A child will hold the legs of our walking toy while its motor runs. This disc must let the drive slip at about 0.05 N m, before the motor stalls, and it must do so many times.

It is fixed on a 3 mm steel shaft. From 7.7 mm outward (measured from the gearbox's middle) the shaft has a flat 1.05 mm from its axis; the full round below that is a stop. A loose acetal gear faces the disc at 7.6. In the gear's face are four V-grooves a quarter turn apart, 0.8 mm deep with 45° flanks, between radii 2.7 and 5.7 mm. A spring pushes the gear against the disc with 6 N, rising to 8 N as the gear is forced back.

A crank's hub begins at 10.3. Up to 8.2, a pinion comes within 8.4 mm of the axis. Yearly need: 100,000.

The slip torque follows from the flanks. With a friction of 0.2, a 45° flank gives a factor of 1.5. Each tooth is equally wide from end to end, so once the gear turns, only the teeth's outer ends push it back. Teeth as long as the grooves would do so 5.7 mm from the axis: 8 × 5.7 × 1.5 = 68 N mm, over a third more than the 50 N mm asked. So the teeth end at radius 4.2 mm, which gives 8 × 4.2 × 1.5 = 50 N mm. They begin at 2.9 mm, 0.2 mm clear of the grooves' inner ends. Without that play, their inner corners would swing some 0.06 mm into the grooves' end walls as the gear turns, bind there and add to the torque. The gear's grooves can stay as they are.

The disc is 12 mm across and 2.5 mm thick, from 7.7 to 10.2. That leaves 0.1 mm to the crank's hub and over 2 mm to the pinion. Four V-teeth, each 1.3 mm long, stand on its face and reach the full depth of the gear's grooves. The faces stay 0.1 mm apart, so the flanks carry the load and not the flat faces.

The bore is 2.94 mm with a flat 1.02 mm from the axis, a press fit all round. Pushed on, the disc stops where the shaft's flat ends, which sets its place without a gauge. The flat also takes the torque, so the press fit only has to hold it endways.

Acetal slides well and wears slowly on steel or nylon, but the gear is acetal too, and on itself acetal wears faster and can squeak. So the disc is moulded in nylon (PA6), not in acetal. The teeth and bore all lie along the pull, so a two-plate mould makes it.

The part in FreeCAD (millimetres):

```python
"""Clutch, in nylon (PA6). It is pressed home against the end of the shaft's flat."""

import FreeCAD as App
import Part
from FreeCAD import Vector

GEAR_FACE = (4.8, 7.6)
CLUTCH_END = 10.2
CLUTCH_D = 12
DOG = 0.8
DOG_ENDS = (2.9, 4.2)  # from the axis: the inner ends clear the gear's grooves, the outer ones set the slip torque
CLUTCH_SEAT = GEAR_FACE[1] + 0.1
SHAFT_D = 3
PRESS = 0.06
SHAFT_FLAT = 1.05  # from the axis: both ends are flatted on one side, which sets the cranks half a turn apart


def bar(section, x0, x1):
    """A section of (y, z) drawn along x."""
    points = [Vector(x0, y, z) for y, z in section]
    return Part.Face(Part.makePolygon(points + points[:1])).extrude(Vector(x1 - x0, 0, 0))


def bore(d, z0, z1):
    """A hole for a pin, with a lead-in at z0."""
    hole = Part.makeCylinder(d / 2, z1 - z0, Vector(0, 0, z0))
    return hole.fuse(Part.makeCone(d / 2 + 0.25, d / 2, 0.3, Vector(0, 0, z0)))


def dogs(z):
    """The clutch's four V-teeth, whose tips lie DOG below z."""
    tooth = bar([(-DOG - 0.2, z + 0.2), (0, z - DOG), (DOG + 0.2, z + 0.2)], *DOG_ENDS)
    return [tooth.rotated(Vector(0, 0, 0), Vector(0, 0, 1), 90 * k) for k in range(4)]


def flatted_bore(z0, z1):
    """A press fit on an end of the crank shaft, whose flat lies toward +x."""
    flat = SHAFT_FLAT - PRESS / 2
    beyond = Part.makeBox(SHAFT_D - flat, 2 * SHAFT_D, z1 - z0 + 2, Vector(flat, -SHAFT_D, z0 - 1))
    return bore(SHAFT_D - PRESS, z0, z1).cut(beyond)


clutch = Part.makeCylinder(CLUTCH_D / 2, CLUTCH_END - CLUTCH_SEAT, Vector(0, 0, CLUTCH_SEAT))
clutch = clutch.multiFuse(dogs(GEAR_FACE[1]))
clutch = clutch.cut(flatted_bore(CLUTCH_SEAT, CLUTCH_END))

result = clutch.removeSplitter()
Part.show(result)
```
